- The middle layer of a fingertip, on a gripper that folds from a flat sheet in hot air (110 to 130 °C).
- Reference line: the tip's hinge at X = 0, with the fingertip's free end at X = 26 mm. The slit beside the finger has its edge at Y = 0.75 mm, and the sheet ends at Y = 25 mm.
- From the hinge to X = 1 mm lies the strip that drives the joint. It needs a pull of about 0.17 N per mm of width when hot, and this part is its anchor.
- A thin film covers each face in full, with 0.2 mm paper beyond it. Together they can hold this layer to its size.
- Once cold, the tip carries 3 g, at worst at its free end, and must stay stiff.
- 80 pieces a year.

The surest anchor for the drive strip is the same sheet carried on without a joint, so this layer is prestrained polystyrene too, 0.25 mm thick. With an assumed 0.7 MPa of shrink stress it gives 0.7 x 0.25 = 0.175 N per mm, as asked.

The tip itself must not shrink. Here the film and paper cover both faces and hold it, and the pull puts only 0.175/(2 x 0.2) = 0.44 MPa on the two papers.

Cold, 0.03 N at the free end gives 0.03 x 25 = 0.75 mN m where this layer meets the strip. Even with the core alone, 24.25 x 0.25²/6 = 0.25 mm³, that is 3 MPa, of about 35 for polystyrene.

The piece is this link's share of the routed sheet: a rectangle from X = 1 to 26 mm, 25 x 24.25 mm.

CAD program (FreeCAD, mm):

```python
"""Tip core. Its origin is at X = 13.5, Y = 12.5 mm from the brief's datum, halfway through the thickness."""

import FreeCAD as App
import Part
from FreeCAD import Vector

PLATE = 25
ROOT = 30  # centre slit to the knuckle, the inner finger joint
MIDDLE = 27  # knuckle to the tip joint
TIP = 26
LENGTH = ROOT + MIDDLE + TIP
SLIT = 1.5  # one pass of the smallest cutter, and wide enough that its edges don't jam when the hub sags
FINGER_CHANNEL = 2
CORE = 0.25
STRIP = 2

# One link's part of a layer. Turned over, it serves the mirrored quarters.
origin = Vector(LENGTH - (TIP - FINGER_CHANNEL / 2) / 2, PLATE / 2, CORE / 2)
corner = Vector(ROOT + MIDDLE + STRIP / 2, SLIT / 2, 0)

result = Part.makeBox(LENGTH - corner.x, PLATE - corner.y, CORE, corner - origin)
Part.show(result)
```
